- Holds a pair of 608 ball bearings in the tail of a thruster, and passes the propeller's push to the housing.
- Datum: the housing's inner face. The bearings' outer rings, 22 mm across, stand 0.3 mm proud of it.
- The inner rings, 12.5 mm across, turn with the shaft, and so does a 12 mm collar next to them.
- Three M3 threads, 6.5 mm deep, lie on a 34 mm circle; M3 x 8 screws.
- This face lies at the bottom of a 44 mm bore. Motor windings begin 8.8 mm above the face.
- It hangs on the shaft before the bearings go on, and is screwed down past a 27 mm rotor.
- Push: 113 N away from the face, including water pressure. Dry, with a trace of grease.
- 500 a year.

What this part must do is touch the outer rings and nothing that turns. An 18 mm bore leaves at least 1 mm of the nearer outer ring's face to press on, after the chamfers, and clears the inner ring by 2.75 mm and the collar by 3 mm all round.

The rest is a plain disc, turned from 6061 bar and drilled. It stays dry, so it needs no coating. At 43.6 mm across it drops into the 44 mm bore with 0.2 mm to spare on each side.

It is 3 mm thick. With the 0.3 mm gap, an M3 x 8 screw still has 4.7 mm in its thread and doesn't reach the bottom. The heads end 6.3 mm above the housing's face, clear of the windings.

The three holes are 3.4 mm, so the disc finds its place without binding. The disc rests on the bearings and not on the housing, which means the screws clamp the rings whatever their widths. They share the 113 N, under 40 N each.

CAD program (OpenSCAD, mm):

```openscad
// Bearing retainer; z = 0 is the face that presses on the outer rings, 0.3 mm above the housing's inner face.

$fn = 180;

BREAK = 0.3; // broken edges
SHOULDER_D = 18;
RETAINER_D = 43.6;
RETAINER_T = 3;
RETAINER_PCD = 34;
RETAINER_SCREWS = 3;
RETAINER_HOLE_D = 3.4;
eps = 0.01;

// ring with all four circular edges chamfered
module ring(r_in, r_out, h, c) {
    rotate_extrude()
        polygon([
            [r_in + c, 0],
            [r_out - c, 0],
            [r_out, c],
            [r_out, h - c],
            [r_out - c, h],
            [r_in + c, h],
            [r_in, h - c],
            [r_in, c]
        ]);
}

module retainer() {
    difference() {
        ring(SHOULDER_D / 2, RETAINER_D / 2, RETAINER_T, BREAK);
        for (i = [0 : RETAINER_SCREWS - 1])
            rotate([0, 0, i * 360 / RETAINER_SCREWS])
                translate([RETAINER_PCD / 2, 0, -eps])
                    cylinder(d = RETAINER_HOLE_D, h = RETAINER_T + 2 * eps);
    }
}

retainer();
```
